Children turn a music box by this handle, so it should spin on its shaft and not rub their fingers. 500,000 a year, gold-coloured, indoors.

The shaft is 2.8 mm steel wire. Put zero at the handle's inner end. A flattened stop on the wire, 3.8 mm wide, ends at −0.2 mm. Once the handle is on, the wire's end is spread from outside into a head 3.6 mm across and 0.6 mm thick, whose inner face lies at 3.2 mm. Fingers should not feel that head. The hand pushes with up to 2 N. The shaft's axis passes 7.6 mm above the table at its lowest, and the handle has to clear the table by at least 3 mm.

It is a stepped sleeve, cold extruded in brass from a slug: hollowed from both ends, pierced, tumbled and plated gold. At this quantity that wastes far less metal than turning.

The bore is 3 mm, loose on the 2.8 mm wire, yet smaller than both the stop and the head. It runs for 3 mm, which leaves 0.2 mm of play at each side, so the knob spins freely.

Beyond that it opens to 4.6 mm. This gives the 3.6 mm head and its spreading tool room, and puts the head 4 mm inside the 7.8 mm length, away from the skin. The wall there is 0.7 mm.

Outside it is 6 mm across, which clears the table by 4.6 mm. The edges are rounded, 0.5 mm at the inner end and 0.3 mm at the outer, and there is no undercut to stop the punches.

The part in CadQuery (millimetres):

```python
"""Knob."""

import cadquery as cq

KNOB_D = 6
KNOB_L = 7.8
KNOB_R = 0.5
KNOB_BORE = 3
KNOB_FLOOR = 3
KNOB_HOLLOW = 4.6

hollow = (
    cq.Workplane("XY")
    .workplane(offset=KNOB_FLOOR)
    .circle(KNOB_HOLLOW / 2)
    .extrude(KNOB_L - KNOB_FLOOR)
    .faces("<Z")
    .edges()
    .fillet(0.2)
)

knob = (
    cq.Workplane("XY")
    .circle(KNOB_D / 2)
    .extrude(KNOB_L)
    .faces("<Z")
    .edges()
    .fillet(KNOB_R)
    .faces(">Z")
    .edges()
    .fillet(0.3)
    .cut(hollow)
    .faces("<Z")
    .workplane()
    .hole(KNOB_BORE)
)

result = knob
```
